We need the panel under a wheelchair's foam seat, 300 a year, for a 136 kg rider; it lies on two lengthwise bearers 20 mm wide, 270 mm between centres, with 5.5 mm holes at 105, 230 and 440 mm forward of their rear ends, which are the datum, and cross bars lie 15 mm below the bearers' tops. It carries a cushion 320 mm wide from 120 to 582 mm, side pads from 160 to 238 mm off the middle between 145 and 529 mm, and an electronics box of 160 x 120 mm centred at 55 mm, which has two M5 bolts at 17 mm, 90 mm apart, and a moulding stub under its centre. Brackets stand 230 mm off the middle on both sides, and leg rest sockets block the front corners from 518 mm forward, beyond 202 mm off the middle.

The panel spans 270 mm between the bearers. With 1,340 N spread over the cushion, 3.04 mm 6061-T6 sees about 52 MPa and sags about 4 mm, which the foam hides. A 1.9 mm sheet would sag about 15 mm, down to the cross bars.

It is a flat laser blank, 581 mm long. Under the side pads it is 458 mm wide, 1 mm clear of the brackets. In front it narrows to 308 mm, which passes between the leg rest sockets and still backs the cushion. Behind the pads it narrows to 302 mm, enough to cover the bearers and carry the box.

Six 5 mm holes take pressed-in M5 studs that drop through the bearers, so no screw head lies under the foam. Two 5.5 mm holes hold the box, and a 14 mm hole clears its moulding stub. The edges are broken so that they don't cut cloth or hands.

The part in CadQuery (millimetres):

```python
"""Seat pan. x runs across from the middle and y to the rear; the bearers' rear ends lie at y = -30, their tops at z = 0."""

import cadquery as cq

SIDES = (1, -1)  # left, right
GAUGE_11 = 3.04
CLEAR = {4: 4.5, 5: 5.5, 6: 6.6, 8: 9, 10: 11, 12: 13}
RAIL = 30
RAIL_X = 215
RAIL_OUT = RAIL_X + RAIL / 2
RUNNER_X = 135
PAN_STUDS_Y = (-470, -260, -135)
RECEIVER_BACK = -548.5
CUSHION = dict(rows=[(-612, -160, 160, 121, 0.5), (-520, -160, 160, 122, 0.5), (-350, -160, 160, 98, 0.5), (-150, -160, 160, 80, 0.5)], ends=(34, 30), full=0.97)
BOX = (160, 120, 60)
BOX_Y = -85
BOX_BOLTS = [(-45, 38), (45, 38)]
BOX_GATE_HOLE = 14


def plate(points, thickness):
    """A polygonal plate; a third number rounds that corner."""
    body = cq.Workplane("XY").polyline([p[:2] for p in points]).close().extrude(thickness)
    for x, y, radius in (p for p in points if len(p) > 2):
        body = body.edges("|Z").edges(cq.selectors.NearestToPointSelector((x, y, thickness / 2))).fillet(radius)
    return body


PAN_STUDS = [(s * RUNNER_X, y) for s in SIDES for y in PAN_STUDS_Y]

nose, wide, narrow = RECEIVER_BACK + 2, RAIL_OUT - 1, CUSHION["rows"][0][2] - 6
half = [(narrow, CUSHION["rows"][0][0] + 6, 28), (narrow, nose, 5), (wide, nose, 22), (wide, -178, 22), (RUNNER_X + 16, -150, 10), (RUNNER_X + 16, BOX_Y + BOX[1] / 2, 10)]
pan = (
    plate([*half, *[(-x, y, r) for x, y, r in half[::-1]]], GAUGE_11)
    .faces(">Z")
    .workplane(origin=(0, 0, 0))
    .pushPoints(PAN_STUDS)
    .hole(5)
    .pushPoints([(x, BOX_Y + y) for x, y in BOX_BOLTS])
    .hole(CLEAR[5])
    .pushPoints([(0, BOX_Y)])
    .hole(BOX_GATE_HOLE)
)

result = pan
```
